- One of two opposed fingers that cradle or pinch prizes under a hanging robot claw.
- Datum: the servo's axis (z) at the finger's outer face, with the servo on the -z side; y up, x away from the other finger.
- Drive: a single-arm servo horn, its face at z = -4.4. Hub 7 mm, arm 1.5 mm thick, tapering to a round 4 mm tip whose middle is 14 mm from the axis, so it reaches 16 mm. An M2 screw enters from outside. The servo's case begins at z = -8.9.
- The other finger mirrors this one about x = -22. The claw's middle plane is z = -15.
- Swing: shut to 50° open. Torque: 0.3 N m at stall.
- Prizes: balls, boxes and cans up to 65 mm across and 0.2 kg. Balls must not roll out sideways.
- A 1 mm rubber strip, 17 mm wide, will line the gripping face and wrap round its end.
- Parts of the claw reach 8.5 mm below the axis.
- One a year, indoors.

A 65 mm ball has to fit between the fingers, so the arm bows outward to 21 mm from the pivot at 68 mm down. That leaves 2 x (22 + 21 - 3.5) = 79 mm between the arms there.

- Below the elbow a paddle 30 mm wide and 3 mm thick slopes in, curls at 27 mm radius and ends in a 6 mm toe under the prize.
- Two 5 mm lips stop a ball from rolling out. They leave an 18 mm flat for the rubber and run out along the toe, so that rubber meets a flat-sided prize first.
- The arm is 8 mm wide, which keeps it clear of the servo, and 7 mm thick. At the horn's pocket 4.4 mm of the width stays whole: 300 / (4.4 x 7² / 6) = 8 MPa at stall, low for PETG.
- The pocket fits the horn with 0.1 mm all round and takes the torque; the screw only holds the finger on.

It is printed on its outer flat side, so the grip bends it along the layers. The upper lip's 45° flank needs no support.

The part in build123d (millimetres):

```python
"""Back finger. Its outer flat side lies on z = 0; the paddle and the horn's pocket are on the -z side."""

from build123d import *

HOLDER_X = -4.7
HORN_D = 7
HORN_L = 14
HORN_TIP_D = 4
HORN_TOP = 15.3
HUB_D, ARM_W, ARM_T = 12, 8, 7
RIB_L = 24  # the arm runs out along the back of its paddle
ARM_BOW, ELBOW = (17, -30), (21, -68)
PADDLE_W, PADDLE_T, PADDLE_FLAT, PADDLE_SLOPE = 30, 3, 30, 48
CURL_R, CURL, PADDLE_TOE = 27, 36, 6  # the paddle curls inward and ends in a straight toe
LIP_H, LIP_LAND = 5, 1  # it is dished between two lips, which keep a ball from rolling out sideways
HORN_ANGLE, HORN_PLAY = -53, 0.2
FINGER_X = PADDLE_W / 2
HORN_FLOOR = FINGER_X - HOLDER_X - HORN_TOP


def horn_outline(play):
    with BuildSketch() as outline:
        Circle(HORN_D / 2 + play)
        Polygon((0, -HORN_D / 2.5 - play), (HORN_L, -HORN_TIP_D / 2 - play), (HORN_L, HORN_TIP_D / 2 + play), (0, HORN_D / 2.5 + play), align=None)
        with Locations((HORN_L, 0)):
            Circle(HORN_TIP_D / 2 + play)
    return outline.sketch


def paddle_line(inward=0, start=0):
    """The paddle's flat, curl and toe, this far inside its middle plane."""
    heading = Vector(1, 0).rotate(Axis.Z, 180 + PADDLE_SLOPE)
    with BuildLine(mode=Mode.PRIVATE) as line:
        flat = PolarLine(Vector(ELBOW) + heading * start + heading.rotate(Axis.Z, -90) * inward, PADDLE_FLAT - start, 180 + PADDLE_SLOPE)
        curl = JernArc(flat @ 1, heading, CURL_R - inward, -CURL)
        PolarLine(curl @ 1, PADDLE_TOE, 180 + PADDLE_SLOPE - CURL)
    return Wire(line.edges())


middle, face = paddle_line(), paddle_line(PADDLE_T / 2)
with BuildPart() as lips:
    with BuildSketch(Plane(face @ 0 - Vector(0, 0, PADDLE_W / 2), (0, 0, 1), face % 0)):
        Polygon((PADDLE_W / 2, 0), (PADDLE_W / 2, LIP_H), (PADDLE_W / 2 - LIP_LAND, LIP_H), (PADDLE_W / 2 - LIP_LAND - LIP_H, 0), align=None)
        mirror(about=Plane.YZ)
    sweep(path=face)
    with BuildSketch(Plane(face @ 1, -(face % 1), (0, 0, 1))):  # they run out along the toe
        Polygon((0, 0), (2 * PADDLE_TOE, 2 * LIP_H), (-1, 2 * LIP_H), (-1, 0), align=None)
    extrude(amount=-PADDLE_W, mode=Mode.SUBTRACT)
with BuildPart() as finger:
    with BuildSketch():
        with BuildLine():
            ThreePointArc((0, 0), ARM_BOW, ELBOW)
            offset(amount=ARM_T / 2)
        make_face()
        Circle(HUB_D / 2)
        with Locations(Pos(ELBOW) * Rot(0, 0, 180 + PADDLE_SLOPE)):
            Polygon((0, 0), (RIB_L, 0), (RIB_L, PADDLE_T / 2), (0, ARM_T / 2), align=None)
    extrude(amount=-ARM_W)
    with BuildSketch():
        with BuildLine():
            add(middle)
            offset(amount=PADDLE_T / 2)
        make_face()
    extrude(amount=-PADDLE_W)
    add(lips.part)
    extrude(Pos(0, 0, -HORN_FLOOR) * Rot(0, 0, HORN_ANGLE) * horn_outline(HORN_PLAY / 2), -ARM_W, mode=Mode.SUBTRACT)
    Hole(1.2, ARM_W)

result = finger.part
```
